This part plugs a 240 V, 32 A charging connector into a car's SAE J1772 inlet, outdoors at -30 to 50 °C, and keeps water from its five contacts; a 150 N sideways tug on the cable, 207 mm back, bends it with 31 N m. From its axis 3.6 mm ahead of the handle's front edge, the inlet takes a shell 43.8 mm outside, 35.2 inside and 33.5 long with a 4 x 3 key below, and has pins of 3.6 mm at ±7.85/6.8, 2.8 at 0/-10.6 and 1.5 at ±10.65/-5.6. Their contacts are 7.5, 6.5 and 4.5 mm across up to 12.9 mm ahead, then 5.2, 4.4 and 2.8 up to 30, 31 and 25, with coil springs 5.4, 4.6 and 2.8 across round their tips; a plate on screws at ±15.5/1 closes them in 10.5 mm behind. The handle, 60 x 52 outside with 2.8 mm walls and centred 4 mm above the axis, holds the part by a 2.6 mm bulkhead 6 mm behind, with a 38.4 mm square opening, and a 9.6 mm latch rests at height 28; 30,000 a year.

Hot contacts, daily wear and a bending load meet in one piece, so I mould it in flame-retardant glass-filled nylon.

Each contact gets its own tube, which insulates it from the next. The bore steps down 13 mm ahead of the flange, and that shoulder stops the contact when a pin drags it forward. The tubes' thinnest walls are about 1.1 mm.

Core pins must draw out of deep bores, yet the shell has to stay close to 43.8 mm, so the draft is 0.5 degrees. The shell is 43.8 mm at its root and 43.2 mm at its tip.

A 3.5 mm flange on the handle's front edge and a 2.9 mm collar behind its bulkhead pass the load to the handle. Between them the 38 mm spigot has 2 mm walls, because a seal round the contacts sits in a pocket inside. Its section modulus is about 2,400 mm3, so 31 N m makes 31,000 / 2,400 = 13 MPa, which is low for this material.

A 10.6 mm slot in the flange carries the latch, between two guards 12 mm long.

CAD program (CadQuery, mm):

```python
"""Nose."""

import math
import cadquery as cq

SMALL_PILOT = 2.5
SHELL, FLANGE_T = 2.8, 3.5
HANDLE = (4, 30, 26, 0.9)  # middle, high, wide and full at the flange
LATCH_LOW = 28
LATCH_W = 9.6
NOSE_D, NOSE_BORE, NOSE_L, TUBE_L, NOSE_KEY = 43.8, 35.2, 33.5, 33, (4, 3)  # SAE J1772
SPIGOT = 38
SPIGOT_R = 13
SPIGOT_L = 7
SHOULDER_Z = 13
SEAL_SEAT = 1.5
NOSE_COLLAR_T = 2.9
PLATE_INSET = 0.8  # the collar clears the inside of the handle
RETAINER_Z, RETAINER_SCREWS = -FLANGE_T - SPIGOT_L, [(-15.5, 1), (15.5, 1)]
SOCKETS = {"Power": dict(at=[(-7.85, 6.8), (7.85, 6.8)], pin=3.6, tube=10.3, body=7.5, fingers=5.2, tip=30, coil=0.3),
           "Earth": dict(at=[(0, -10.6)], pin=2.8, tube=9.4, body=6.5, fingers=4.4, tip=31, coil=0.3),
           "Signal": dict(at=[(-10.65, -5.6), (10.65, -5.6)], pin=1.5, tube=7.1, body=4.5, fingers=2.8, tip=25, coil=0.2)}


def pair(x, y, pitch):
    return [(x - pitch / 2, y), (x + pitch / 2, y)]


def posts(places, d, tip, root, draft=1.0):
    """Bosses or holes along z, d across at the tip and widening toward the root."""
    length, way = abs(root - tip), cq.Vector(0, 0, root - tip)
    points = [cq.Vector(x, y, tip) for x, y in places]
    if not draft:
        solids = [cq.Solid.makeCylinder(d / 2, length, p, way) for p in points]
    else:
        wide = d / 2 + length * math.tan(math.radians(draft))
        solids = [cq.Solid.makeCone(d / 2, wide, length, p, way) for p in points]
    return cq.Workplane("XY").newObject(solids)


def pilots(places, d, mouth, floor):
    """Drafted holes for thread-forming screws, d across at the mouth."""
    return posts(places, d - 2 * abs(floor - mouth) * math.tan(math.radians(0.6)), floor, mouth, 0.6)


def arch(high, wide, full):
    """Control points for half of a handle section."""
    side = [(0, high), (full * wide, high - wide / 50), (wide * (1.6 - full / 2), full * high)]
    return side + [(x, -y) for x, y in side[::-1]]


def flange_outline(z, inset):
    middle, high, wide, full = HANDLE
    half = arch(high - inset, wide - inset, full)
    right = [cq.Vector(x, y + middle, z) for x, y in half]
    left = [cq.Vector(-x, y + middle, z) for x, y in half[::-1]]
    return cq.Wire.assembleEdges([cq.Edge.makeBezier(right), cq.Edge.makeBezier(left)])


def flange_plate(front, back, inset):
    """A plate with the outline of the flange, drafted toward the back."""
    wires = [flange_outline(front, inset), flange_outline(back, inset + 0.1)]
    return cq.Workplane(obj=cq.Solid.makeLoft(wires, True))


def barrel_plate(front, back, gap):
    """A plate across the inside of the handle, under the latch."""
    above = cq.Workplane("XY", origin=(0, LATCH_LOW - 1.5, 0)).box(80, 20, 40, centered=(True, False, True))
    return flange_plate(front, back, SHELL + gap).cut(above)


# Flange, with a slot and two guards for the latch
nose = flange_plate(0, -FLANGE_T, 0)
nose = nose.cut(cq.Workplane("XY", origin=(0, LATCH_LOW + 5, 0)).box(LATCH_W + 1, 10, 3 * FLANGE_T))
guards = (
    cq.Workplane("XY")
    .pushPoints(pair(0, LATCH_LOW + 1, LATCH_W + 4))
    .rect(2.5 - 2 * 0.5, 6.5 - 2 * 0.5)
    .offset2D(0.5)
    .extrude(12, taper=1)
)
nose = nose.union(guards)

# Key and shell, SAE J1772
key = (
    cq.Workplane("XY", origin=(0, -NOSE_D / 2, 0))
    .rect(NOSE_KEY[0] - 2, 2 * NOSE_KEY[1] - 2)
    .offset2D(1)
    .extrude(NOSE_L - 2, taper=0.5)
)
nose = nose.union(key)
nose = nose.union(posts([(0, 0)], NOSE_D - 0.6, NOSE_L, 0, 0.5))  # full size at its root
nose = nose.edges(">Z").chamfer(0.8)
nose = nose.cut(posts([(0, 0)], NOSE_BORE - 0.1, -SEAL_SEAT, NOSE_L, 0.5))

# The spigot with its collar and the wire seal's pocket, and the contacts' tubes
nose = nose.union(barrel_plate(RETAINER_Z + NOSE_COLLAR_T, RETAINER_Z, PLATE_INSET))
spigot = (
    cq.Workplane(cq.Plane((0, 0, -FLANGE_T), (1, 0, 0), (0, 0, -1)))
    .rect(SPIGOT - 2 * SPIGOT_R, SPIGOT - 2 * SPIGOT_R)
    .offset2D(SPIGOT_R)
    .extrude(SPIGOT_L, taper=0.5)
)
nose = nose.union(spigot)
seal_outline = (
    cq.Sketch()
    .rect(SPIGOT - 4, SPIGOT - 4)
    .vertices()
    .fillet(SPIGOT_R - 2)
    .reset()
    .push([(1.2 * x, y) for x, y in RETAINER_SCREWS])
    .slot(0.4 * RETAINER_SCREWS[1][0], 6, mode="s")
    .reset()
)
pocket = cq.Workplane("XY", origin=(0, 0, RETAINER_Z)).placeSketch(seal_outline).extrude(SPIGOT_L, taper=0.5)
nose = nose.cut(pocket)
for s in SOCKETS.values():
    nose = (
        nose.union(posts(s["at"], s["tube"] - 0.55, TUBE_L, -SEAL_SEAT, 0.5))
        .cut(posts(s["at"], s["body"] + 0.2, SHOULDER_Z, -FLANGE_T, 0.5))
        .cut(posts(s["at"], s["fingers"] + 2 * s["coil"] + 0.1, s["tip"] + 0.5, SHOULDER_Z, 0.5))
        .cut(posts(s["at"], s["pin"] + 0.6, NOSE_L, s["tip"], 0))
    )
nose = nose.cut(pilots(RETAINER_SCREWS, SMALL_PILOT, RETAINER_Z, -FLANGE_T))

result = nose
```
